Lathe operators bore this jaw to suit each job, then grip the work with it. Three work together at 120°.
- Seat: 1.5 mm x 60° serration, 114 mm long, 62 mm wide; the jaw is reset along it by whole teeth.
- Key: 25.45 mm wide, standing 7 mm above the serration's pitch line.
- Two M20 x 50 socket screws, 43 mm apart, heads 30 mm across and 20 high. Their tips must stay less than 24 mm below the pitch line.
- Work: 75 to 300 mm in diameter.
- The three must close to 15 mm from the axis without touching; power travel is 8 mm.
- Grip 83 kN per jaw at rest. Speed 3,000 rpm, where every kilogram costs grip.
- Needed: 900 a year.

The jaw has to be soft enough to bore and light enough to spin, so it is milled from 7075-T6 bar. It weighs about 1.6 kg. In steel it would be 2.9 kg heavier and, with its centre about 105 mm out, pull about 30 kN harder at 3,000 rpm.

The block is 174 x 62 x 65 mm. Three square 62 mm ends would meet about 18 mm from the axis, so the nose narrows to 27 mm.

The screw heads seat 29 mm above the pitch line. The tips then end 21 mm below it, 3 mm short of the limit, and the jaw rises 16 mm above the heads, for a shallow step that takes large work. The first screw sits 85 mm from the nose, which leaves solid metal to bore for small work.

The keyway is 8 mm deep, 1 mm clear of the key. Keyway and teeth are cut in one set-up and run right through.

The part in build123d (millimetres):

```python
"""Top jaw. Origin: the nose, on the serration's pitch line."""

from math import radians, tan
from build123d import *

CLEAR = {8: 9, 10: 11, 16: 17.5, 20: 22}
SINK = {8: 15, 10: 18, 16: 26, 20: 33}
TOOTH, TOOTH_ANGLE, TOOTH_FLAT = 1.5, 60, 0.25
ROOT = TOOTH / 4 / tan(radians(TOOTH_ANGLE / 2))
CREST = ROOT - TOOTH_FLAT / 2 / tan(radians(TOOTH_ANGLE / 2))
JAW_M, JAW_SCREW_SPACING = 20, 43
KEY_W = 25.5
JAW_L, JAW_W, JAW_H, NOSE_W, NOSE_ANGLE = 174, 62, 65, 27, 30
NOSE_L = (JAW_W - NOSE_W) / 2 * tan(radians(NOSE_ANGLE))
JAW_OUTLINE = [(0, -NOSE_W / 2), (NOSE_L, -JAW_W / 2), (JAW_L, -JAW_W / 2), (JAW_L, JAW_W / 2), (NOSE_L, JAW_W / 2), (0, NOSE_W / 2)]
JAW_HOLE, JAW_SINK = 85, 36
JAW_HOLES = [(JAW_HOLE, 0), (JAW_HOLE + JAW_SCREW_SPACING, 0)]
KEYWAY_DEPTH = 8


def from_front(points, z):
    return [Pos(x, y, z) for x, y in points]


def serration(length):
    """The gaps of a row of teeth that point up; the pitch line runs from x = 0."""
    with BuildSketch() as gaps:
        with Locations((length / 2, 0)), GridLocations(TOOTH, 0, round(length / TOOTH), 1):
            Polygon((0, -ROOT), ((TOOTH - TOOTH_FLAT) / 2, CREST), ((TOOTH_FLAT - TOOTH) / 2, CREST), align=None)
    return gaps.sketch


gaps = serration(JAW_L)
with BuildPart() as jaw:
    with BuildSketch(Plane.XY.offset(-CREST)):
        Polygon(*JAW_OUTLINE, align=None)
    extrude(amount=JAW_H + CREST)
    Box(2 * JAW_L, KEY_W, 2 * KEYWAY_DEPTH, mode=Mode.SUBTRACT)
    with Locations(from_front(JAW_HOLES, JAW_H)):
        CounterBoreHole(CLEAR[JAW_M] / 2, SINK[JAW_M] / 2, JAW_SINK)
    with BuildSketch(Plane.XZ), Locations((JAW_L, 0)):
        add(gaps, rotation=180)
    extrude(amount=JAW_W, both=True, mode=Mode.SUBTRACT)

result = jaw.part
```
